Design the piece that holds the right edge of a service hatch in a robot's plastic skirt. Hatch and skirt are both 3 mm thick and lie flush, so the hatch needs something behind it to screw to.

Measure y from the hatch's centreline and z from the floor. The skirt's opening ends at y = −211.5 and the hatch at −210. Two M4 screws pass through the hatch at y = −194, z = 86 and 170, measured on its outer face. They stand square to that face, so the lower one rises inward at about 19°, and they are undone at every service.

The common inside surface leans back 1° and is crowned at about 1,600 mm. Below about z = 125 it rounds under at 107 mm. There are 20 mm free behind it. The skirt is a bumper, so expect pushes of 75 N and sharper knocks. We build 300 robots a year, one piece in each.

The seat is curved two ways and rounds under at its lower half, so a bent strip would not lie on it. Printing in PA12 powder follows the surface without a tool, which suits 300 small pieces.

The ledge is an 8 mm thick patch, 44 wide and 110 high, whose outer face copies the skirt's inside. It reaches from y = −184 to −228. That leaves 16.5 mm behind the skirt for glue and 26 mm behind the hatch.

Screws that are undone often should not cut their own thread in nylon. Each place has a 5 mm hole for a heat-set M4 insert, 6 mm long, and the 8 mm thickness holds all of it. The ends run 13 mm past the screws, and the corners are rounded at 5.

CAD program (CadQuery, mm):

```python
"""Right hatch ledge."""

import math
import cadquery as cq

WALL = 3
DRAFT = 1.5
END_CROWN = 1600
SKIRT = {"z": 40, "front": (307, 1)}
SKIRT_TOP, SKIRT_KEEL, CHIN_R = 271, 15, 110
HATCH_HALF = 210
HATCH_SCREW_Y = 194
HATCH_SCREW_Z = (170, 86)
INSERT_D = 5


def slope(degrees):
    return math.tan(math.radians(degrees))


def crown(t):
    """What lies behind the crowned, leaning front face."""
    distance, lean = SKIRT["front"]
    c, s = math.cos(math.radians(lean)), math.sin(math.radians(lean))
    plane = cq.Plane(origin=(distance, 0, SKIRT["z"]), xDir=(-c, 0, -s), normal=(-s, 0, c))
    return cq.Workplane(plane).center(END_CROWN, 0).circle(END_CROWN - t).extrude(400, both=True)


ROOT = 10      # the halves' forms run on this far past the seam


def skirt_form(t=0):
    """The front half of the skirt, between its sides."""
    top, fall = SKIRT_TOP + 2 * WALL - t, 340 * slope(DRAFT)
    return (
        cq.Workplane("XZ")
        .polyline([(-ROOT, SKIRT_KEEL + t - fall), (330, SKIRT_KEEL + t), (330, top), (-ROOT, top + fall)])
        .close()
        .extrude(320, both=True)
        .intersect(crown(t))
        .faces(">X")
        .edges("<Z")
        .fillet(CHIN_R - t)
    )


def on_skin(form, y, z):
    """Where a line from inside leaves a form at the front: z is the normal there."""
    line = cq.Edge.makeLine(cq.Vector(100, y, z), cq.Vector(400, y, z))
    hit = max(line.intersect(form).Vertices(), key=lambda v: v.X)
    face = min(form.Faces(), key=lambda f: f.distance(hit))
    point = hit.Center()
    return cq.Plane(origin=point, normal=face.normalAt(point))


side = -1
skin = skirt_form().val()
HATCH_SCREWS = [on_skin(skin, side * HATCH_SCREW_Y, z) for z in HATCH_SCREW_Z]

ledge = (
    cq.Workplane("YZ", origin=(200, side * (HATCH_HALF - 4), sum(HATCH_SCREW_Z) / 2))
    .rect(44, 110)
    .extrude(200)
    .edges("|X")
    .fillet(5)
    .intersect(skirt_form(WALL))
    .cut(skirt_form(WALL + 8))
)
for screw in HATCH_SCREWS:
    ledge = ledge.cut(cq.Workplane(screw).circle(INSERT_D / 2).extrude(-14))

result = ledge
```
